Clamps slide by hand along a rail on the edge of a saw table. At each end of the rail something must keep them from running off.

- It stands on the table's flat front face, 22 mm below the rail's axis and 1,120 mm from the table's middle.
- The rail lies on a bar that reaches 15 mm below the axis and is fillet-welded to the table face.
- The sliding block's end face begins 11.5 mm out from the table face and reaches 23 mm below the axis.
- A plate on the clamp passes 46 mm out; stop and fixing must stay under it.
- A 6 mm screw passes through into the table.
- Load: a hand pushing a clamp against it, 150 N.
- Wood dust, dry.
- 120 a year.

A short sleeve round the screw is enough for a hand's push. I saw it from S235 tube, 12 mm outside and 7 mm inside, and zinc plate it. Being round, it needs no alignment when the screw is tightened.

Its radius of 6 mm reaches up to 16 mm below the rail's axis. That clears the rail's bar by 1 mm and still puts about 7 mm of the block's end face in its way. The bar's weld doesn't fit into that 1 mm: a 3 mm fillet reaches 18 mm below the axis, and the sleeve would stand on it. So the bar's lower edge must stay unwelded for 15 mm to either side of each stop's screw.

The length is 19 mm, so it overlaps the block by 19 - 11.5 = 7.5 mm. A 6 mm screw head on top brings the height to 25 mm, and the clamp's plate passes 21 mm above.

The push acts about 15 mm from the table. The sleeve alone would see 150 x 15 / 150 mm³ = 15 MPa, so it won't bend.

CAD program (FreeCAD, mm):

```python
"""Rail stop."""

import FreeCAD as App
import Part
from FreeCAD import Vector

POST_D = 12
POST_BORE = 7
CLAMP_STOP_H = 19


def round_tube(d, bore, length):
    tube = Part.makeCylinder(d / 2, length)
    hole = Part.makeCylinder(bore / 2, length + 2, Vector(0, 0, -1))
    return tube.cut(hole)


def make_rail_stop():
    return round_tube(POST_D, POST_BORE, CLAMP_STOP_H)


result = make_rail_stop()
Part.show(result)
```
